One hub design should serve three places in an android: the turning neck and both turning forearms. That makes 90 a year.

The datum is the servo's output face, 25 mm across. It has a 13 mm spigot 2 mm high, four M3 threads 8 mm deep on an 18 mm circle, and a 10 mm hollow shaft for cables, which must stay open. A 6805 bearing (bore 25, inner ring 28.8 outside) sits from 2 to 9 mm above the datum and should take the side load. The servo has bearings of its own, so the two must not be forced against each other. The fixed housing, 50 mm across, ends level with the bearing.

The neck or forearm bolts to the hub 17 mm above the datum, with four M3 screws on a 32 mm circle. Torque peaks at 4 N m, and the part carried tilts the hub with about 2 N m.

It's a round part with two fits that must run true to each other, so it is turned from 6061 bar, with journal and pilot cut in one chucking. The screw holes follow on the mill, then it's anodised.

The journal is 24.99 mm, so it slides in the bearing's 25 mm bore. It ends 9.5 mm up, where a 28 mm collar begins, 0.5 mm clear of the inner ring. The hub can thus find its own height on the servo, and nothing loads the two bearings against each other. A 13 mm pilot, 2.5 mm deep, centres it on the spigot.

The top flange is 40 mm across and 6 mm thick, tapped M3, and stays 2 mm clear of the housing. The four output screws are sunk to 10 mm above the datum, so an M3 × 16 leaves 6 mm in the servo. At 4 N m each takes 4 / (4 × 0.009) = 111 N sideways, which their clamping holds by friction. A 10 mm bore keeps the cable way open.

The part in FreeCAD (millimetres):

```python
"""Swivel hub."""

import math

import FreeCAD as App
import Part
from FreeCAD import Vector

CLEAR = {2: 2.4, 3: 3.4, 4: 4.5, 6: 6.6, 8: 9, 2.2: 2.6, 2.9: 3.4, 3.5: 4}  # clearance holes
SPOTFACE = {3: 6, 4: 8, 2.2: 4.8, 2.9: 6.2, 3.5: 7.5}
LEAD_IN = 0.5
JOURNAL_PLAY = 0.01
SPIGOT_H = 2
MODULE = {60: (56, 48, 40, 4, 6, 26, 48, 4, 18, 26), 46: (44, 34, 26, 3, 4, 16, 36, 3, 10, 16), 36: (38, 25, 18, 3, 4, 13, 26, 3, 10, 16)}
BEARING = {"608": (8, 12.5, 22, 7), "684": (4, 5.6, 9, 4), "6805": (25, 28.8, 37, 7)}  # bore, inner ring, outside, width
SWIVEL_H = 47
HUB_H = 17
HUB_PCD = 32
HUB_COLLAR = 28
HUB_D = 40
HUB_FLANGE = 6
HUB_JOURNAL, HUB_SEAT = SWIVEL_H - MODULE[36][0] + 0.5, 10  # the collar stands clear of the bearing, so the hub floats along it


def circle_of(pcd, count, start=45):
    angles = [math.radians(start + 360 * k / count) for k in range(count)]
    return [Vector(pcd / 2 * math.cos(a), pcd / 2 * math.sin(a), 0) for a in angles]


def output_bolts(size):
    return circle_of(MODULE[size][2], MODULE[size][4], 30 if MODULE[size][4] == 6 else 45)


def bosses(places, d, low, high):
    return [Part.makeCylinder(d / 2, high - low, p + Vector(0, 0, low)) for p in places]


def screw_holes(places, d, seat, above):
    """Clearance holes under the screws' heads, counterbored through what stands above them."""
    return bosses(places, CLEAR[d], 0, seat) + bosses(places, SPOTFACE[d], seat, above)


journal, collar, flange = [
    bosses([Vector()], d, low, high)[0]
    for d, low, high in ((BEARING["6805"][0] - JOURNAL_PLAY, 0, HUB_JOURNAL), (HUB_COLLAR, HUB_JOURNAL, HUB_H), (HUB_D, HUB_H - HUB_FLANGE, HUB_H))
]
hub = journal.fuse(collar).fuse(flange).removeSplitter()

# both rims of the flange and the foot of the journal
rims = [e for e in hub.Edges if isinstance(e.Curve, Part.Circle)]
rims = [e for e in rims if abs(e.Curve.Radius - HUB_D / 2) < 1e-4 or abs(e.Curve.Center.z) < 1e-4]
hub = hub.makeChamfer(LEAD_IN, rims)

bore, pilot = MODULE[36][8], MODULE[36][5]
cuts = bosses([Vector()], bore, 0, HUB_H)
# For the spigot of a joint module's output, which comes in from below.
cuts += bosses([Vector()], pilot, 0, SPIGOT_H + LEAD_IN)
cuts.append(Part.makeCone(pilot / 2 + LEAD_IN, pilot / 2, LEAD_IN))
cuts.append(Part.makeCone(bore / 2, bore / 2 + LEAD_IN, LEAD_IN, Vector(0, 0, HUB_H - LEAD_IN)))
cuts += screw_holes(output_bolts(36), 3, HUB_SEAT, HUB_SEAT + HUB_H)
cuts += bosses(circle_of(HUB_PCD, 4, 0), 3, HUB_H - HUB_FLANGE, HUB_H)
for tool in cuts:
    hub = hub.cut(tool)

result = hub.removeSplitter()
Part.show(result)
```
